In a spring-applied motor brake, the hub passes the holding torque of 4.6 N m from a sliding friction disc to the shaft.

The datum is the shaft shoulder that the hub sits against; distances run away from it.
- Shaft: 11.98 mm diameter, with a circlip 10 mm from the shoulder. A 4 x 4 x 8 mm key with round ends is centred between them, its top 7.5 mm from the axis.
- Disc: square hole 27.08 mm across, corner radius 2.8 mm. Its driving web lies from 0.2 to 3.9 mm. It must slide freely, rock less than 0.5° on the hub, and go on from the circlip end.
- A fixed plate with a 38 mm bore surrounds the hub from 4.2 to 7 mm.
- Dry, with lining dust, up to about 120 °C.
- 10,000 a year.

A square outside and a keyed bore, both constant along the axis, suit pressing and sintering. At 10,000 a year this avoids milling four flats and broaching a keyway. Sintered steel serves; only the bore and the flats are ground, because they set fit and play.

The square is 27 mm, which leaves 0.08 mm in the disc. Over flats that run 10.5 mm each side of centre, that is 0.08 / 10.5 rad, or 0.44° of rock. The corners have a 3 mm radius, larger than the disc's 2.8 mm, so the flats drive and the corners stay free. Across the corners the hub measures 35.7 mm and clears the 38 mm plate.

It is 10 mm long and fills the space from shoulder to circlip. A 45° lead-in at the circlip end guides the disc on, with a narrow land for the punch.

The key flank is loaded most: 4,600 / 6 = 767 N on about 4 x 1.6 mm, or 120 MPa.

CAD program (build123d, mm):

```python
"""Brake hub."""

from build123d import *

LEAD_IN = 0.5
HUB_SQUARE = 27
HUB_CORNER_R = 3
HUB_L = 10
HUB_BORE = 12
HUB_KEY = 4


def brake_hub_hole(bore):
    with BuildSketch() as hole:
        Circle(bore / 2)
        Rectangle(HUB_KEY + 0.02, HUB_BORE / 2 + 1.8, align=(Align.CENTER, Align.MIN))
    return hole.sketch


def hub_square(stock):
    with BuildSketch() as square:
        RectangleRounded(HUB_SQUARE + 2 * stock, HUB_SQUARE + 2 * stock, HUB_CORNER_R + 3.4 * stock)
    return square.sketch


stock = 0

with BuildPart() as hub:
    extrude(hub_square(stock), amount=HUB_L - LEAD_IN)
    with BuildSketch(Plane.XY.offset(HUB_L - LEAD_IN)):  # lead-in for the disc, with a land for the punch
        RectangleRounded(HUB_SQUARE - 0.5, HUB_SQUARE - 0.5, HUB_CORNER_R)
    extrude(amount=LEAD_IN, taper=45)
    extrude(brake_hub_hole(HUB_BORE - 2 * stock), amount=HUB_L, mode=Mode.SUBTRACT)

result = hub.part
```
